Liquid spilt in an electroporator's sample chamber, up to 20 ml, must leave through the floor without touching the boards. Datum: the floor hole's centre; y to the rear, z from the bench.
- Sources above: a drain at (0, −7), z 142; a spout at (26, −24), z 159; hinge slots out to x ±32 and back to y 33; a latch gap forward to y −57.
- A contact bar swings down to z 138 behind the chamber.
- Floor: z 10 to 11.5, with a Ø15 hole and three screw holes on R14 at 60°, 180° and 300°, reached from below.
- A high-voltage board has its edge at x −35, z 79 to 81. Don't touch it.
- Case walls at x 60 and y −69.
- The outlet must not stand on the bench.
- Flame-retardant; water and mild cleaner; 300 a year.

The sources spread over about 65 × 90 mm and the exit is a 15 mm hole, so the part is a tapered hopper with a spout. It widens upward all the way, which lets a plain two-part mould release it. Flame-retardant polypropylene sheds water, insulates and shrugs off cleaners. The wall is 2 mm.

The rim is 84 × 125 mm at z 126: it reaches past the latch gap at the front and stays 12 mm under the swinging bar. The board sets the taper. From 38 mm square at z 26 the sides widen steadily, so at the board's height the funnel is about 63 mm wide and clears the edge by 3 mm. Only above the board does it spread over it.

Below, it closes quickly to a 14 mm spout with a 10 mm bore, which passes the floor and ends 6 mm above the bench. Three 6 mm posts with 2.4 mm pilot holes stand on the floor and take self-tapping screws from below.

CAD program (FreeCAD, mm):

```python
"""Funnel. Catches what leaves the drains, the hinge slots and the latch's notch, and leads it out through the floor."""

from math import cos, radians, sin, sqrt, tan

import FreeCAD as App
import Part
from FreeCAD import Vector

UNDER_Z = 10
STEEL_T = 1.5
PILOT = 2.4
FLOOR_Z = UNDER_Z + STEEL_T
SCREW_BOSS = 6
WALL = 2
DRAFT = 1
FUNNEL = [(16, 16, 22), (38, 38, 26), (84, 125, 126)]
FUNNEL_BOSS_R = 14
PIPE_D = 14
PIPE_Z = 6


def bosses(places, outside, bore, seat, roof):
    """Screw bosses that rise from (x, y, z) to a wall whose underside is at roof(y); only the seat at the mouth has no draft."""
    posts = []
    for x, y, z in places:
        height = roof(y) - z + outside / 2
        post = Part.makeCone(outside / 2, outside / 2 + height * tan(radians(DRAFT / 2)), height, Vector(x, y, z))
        post = post.cut(Part.makeCylinder(bore / 2, seat, Vector(x, y, z)))
        depth = roof(y) - z - seat - 0.3
        post = post.cut(Part.makeCone(bore / 2, bore / 2 - depth * tan(radians(DRAFT)), depth, Vector(x, y, z + seat)))
        posts.append(post)
    return posts


def drafted(z, height, radius):
    """A round outline at level z that widens upward by the mould's draft."""
    return Part.makeCone(radius, radius + height * tan(radians(DRAFT)), height, Vector(0, 0, z))


def rounded_rectangle(width, length, radius, z):
    """The outline of a centred rectangle with round corners at level z."""
    x, y = width / 2, length / 2
    a, b = x - radius, y - radius
    m = radius / sqrt(2)
    return Part.Wire([
        Part.LineSegment(Vector(-a, -y, z), Vector(a, -y, z)).toShape(),
        Part.Arc(Vector(a, -y, z), Vector(a + m, -b - m, z), Vector(x, -b, z)).toShape(),
        Part.LineSegment(Vector(x, -b, z), Vector(x, b, z)).toShape(),
        Part.Arc(Vector(x, b, z), Vector(a + m, b + m, z), Vector(a, y, z)).toShape(),
        Part.LineSegment(Vector(a, y, z), Vector(-a, y, z)).toShape(),
        Part.Arc(Vector(-a, y, z), Vector(-a - m, b + m, z), Vector(-x, b, z)).toShape(),
        Part.LineSegment(Vector(-x, b, z), Vector(-x, -b, z)).toShape(),
        Part.Arc(Vector(-x, -b, z), Vector(-a - m, -b - m, z), Vector(-a, -y, z)).toShape(),
    ])


FUNNEL_BOSSES = [(FUNNEL_BOSS_R * cos(radians(turn)), FUNNEL_BOSS_R * sin(radians(turn)), FLOOR_Z) for turn in (60, 180, 300)]


def funnel_body(inset=0):
    """The funnel and its spout as a solid, or the room inside them."""
    outlines = [
        rounded_rectangle(width - 2 * inset, length - 2 * inset, PIPE_D / 2 - inset, z + rise)
        for (width, length, z), rise in zip(FUNNEL, (inset, inset, 0))
    ]
    body = Part.makeLoft(outlines, True, True)
    spout = drafted(PIPE_Z, FUNNEL[0][2] + inset - PIPE_Z, PIPE_D / 2 - inset)
    return body.fuse(spout).removeSplitter()


funnel = funnel_body().multiFuse(bosses(FUNNEL_BOSSES, SCREW_BOSS, PILOT, 2, lambda y: FUNNEL[0][2] + WALL))
funnel = funnel.cut(funnel_body(WALL)).removeSplitter()

result = funnel
Part.show(result)
```
